Two of these cheeks, 13 mm apart inside, make one sprung wheel arm of a tracked vehicle, and 4,800 are needed a year. From the pivot, x forward and the arm at rest, a hub with 12.05 mm seats sits at the origin, an 8 mm wheel axle at (-45.2, -37.9) and a spring pin with 4.03 mm ends at (12, 19); the 20 mm wide spring runs to (-32, 48). The arm lifts its wheel through 20°, and must stop both ways on a fixed rubber sleeve, 15 mm across, at (-62, 16.5), squeezing it 1.5 mm at the top; a fixed 10 mm post stands at (-72, 28). At full lift each cheek takes 140 N from the wheel and 360 N from the spring.

One flat bell crank can hold all three pins and do the stopping as well. I use 3 mm S235, laser cut. The three seats are drilled and reamed in one jig, because the hub and spring pin are pressed in and the axle must sit square.

The spring's leg is 9.5 mm wide. Where it leaves the hub boss it sees 360 x 11.5 / 45 = 92 MPa.

An open jaw spans the rubber sleeve. One flank touches it at rest. The other is set 20° round and 1.5 mm closer, so it squeezes the rubber at full lift. The jaw's tips end about 71 mm from the pivot. They come nearest to the post at rest, and clear it by about 3 mm.

The boss round the hub has an 11 mm radius, and the end round the axle is 16 mm wide. A window between them saves weight.

CAD program (build123d, mm):

```python
"""Arm plate."""

import math
from build123d import *

WHEEL_BEARING = (8, 22, 7)
ARM_L = 59
ARM_DROOP = 40
ARM_SWING = 20
ARM_T = 3
AXLE_AT = (-ARM_L * math.cos(math.radians(ARM_DROOP)), -ARM_L * math.sin(math.radians(ARM_DROOP)))
HOOK_AT = (12, 19)
BUFFER_AT = (-62, 16.5)
HUB_SEAT = 12
BUFFER_D = 15
BUFFER_GIVE = 1.5
HOOK_SEAT = 4
ARM_HOLES = [((0, 0), HUB_SEAT), (AXLE_AT, WHEEL_BEARING[0]), (HOOK_AT, HOOK_SEAT)]
ARM_WINDOW = [(-17, -10), (-27, -6.5), (-46, 15), (-50, -12), (-55, -21), (-48, -27.5), (-37, -27)]


def polar(r, angle):
    return r * math.cos(math.radians(angle)), r * math.sin(math.radians(angle))


def shape(points):
    """A closed outline, face up whichever way round its points run."""
    area = sum(a[0] * b[1] - a[1] * b[0] for a, b in zip(points, points[1:] + points[:1]))
    return Polygon(*(points if area > 0 else points[::-1]), align=None)


# One cheek of a bell crank. Its jaw meets the buffer at rebound and at bump
reach, rest = math.hypot(*BUFFER_AT), math.degrees(math.atan2(BUFFER_AT[1], BUFFER_AT[0]))
root, tip, heel = reach - BUFFER_D / 2 - 1.5, reach + 7, (4, -2)
flanks = ((-BUFFER_D / 2, rest, (root, 2 * tip)), (BUFFER_D / 2 - BUFFER_GIVE, rest + ARM_SWING, (2 * tip, root)))
jaw = [Vector(r, aside).rotate(Axis.Z, angle) for aside, angle, rs in flanks for r in rs]
with BuildPart() as arm:
    with BuildSketch() as outline:
        shape([(0, 0), polar(22, 185), polar(50, rest - 12), polar(tip, rest - 12), polar(tip, rest + ARM_SWING + 12), AXLE_AT])
        Polygon(*jaw, align=None, mode=Mode.SUBTRACT)
        fillet(outline.vertices().filter_by(lambda v: v.X < -15 and v.Y > -30), 1.5)
        SlotCenterPoint(Vector(AXLE_AT) / 2, AXLE_AT, 16)
        SlotCenterPoint((Vector(heel) + Vector(HOOK_AT)) / 2, HOOK_AT, 9.5)
        Circle(11)
        with BuildSketch(mode=Mode.SUBTRACT) as window:
            shape(ARM_WINDOW)
            fillet(window.vertices(), 2)
        for at, d in ARM_HOLES:
            with Locations(at):
                Circle(d / 2, mode=Mode.SUBTRACT)
    extrude(amount=ARM_T / 2, both=True)

result = arm.part
```
